Two battery packs ride on top of a spraying drone, under a dome, and this piece carries them. All positions are from its centre, with y along the packs.

- Packs: side by side, together 152 x 190 mm and 65 mm high, 3.9 kg, on a 2 mm rubber pad.
- Supports: four posts, 8 mm across and tapped M4, at (±86, ±75).
- Two straps, 20 x 1.5 mm, loop round packs and tray at y = ±45. They must lie close against the packs' sides.
- Hard landings at 3 g: 115 N downward.
- Room: within 165 mm of the centre.
- Every gram is carried in flight.
- Quantity: 120 a year.

A flat plate is enough, since the posts already hold it clear of what lies below. I use 2 mm 7075-T6, laser-cut, deburred and anodised, 186 x 200 mm with 10 mm corners.

Twenty-four slots of 46 x 10 mm take about 59 g out of 208 g. They run along the packs, so the weakest section crosses three of them and keeps 200 - 138 = 62 mm of width. On a hard landing the load bends the plate between the posts: 57.5 N x (86 - 38) mm = 2.8 N m. On 62 x 2 mm that is about 67 MPa, far below the alloy's yield of roughly 500 MPa.

The strap slots are 3.5 x 22 mm and centred 76.75 mm out, so each strap rises straight along the side of its pack. Four 4.5 mm holes meet the posts.

CAD program (build123d, mm):

```python
"""Battery tray."""

from build123d import *

CLEAR = {3: 3.4, 4: 4.5, 5: 5.5}  # clearance holes by thread
PLATE_T = 2
BATTERY_W = 76
TRAY_W = 186
TRAY_L = 200
POSTS = [(x, y) for x in (-86, 86) for y in (-75, 75)]
STRAP_W, STRAP_T, STRAP_YS = 20, 1.5, (-45, 45)

with BuildPart() as tray:
    with BuildSketch():
        RectangleRounded(TRAY_W, TRAY_L, 10)
        with GridLocations(18, 58, 8, 3):
            SlotOverall(46, 10, rotation=90, mode=Mode.SUBTRACT)
        with Locations(*[(side * (BATTERY_W + STRAP_T / 2), y) for side in (-1, 1) for y in STRAP_YS]):
            RectangleRounded(STRAP_T + 2, STRAP_W + 2, 1, mode=Mode.SUBTRACT)
        with Locations(*POSTS):
            Circle(CLEAR[4] / 2, mode=Mode.SUBTRACT)
    extrude(amount=PLATE_T)

result = tray.part
```
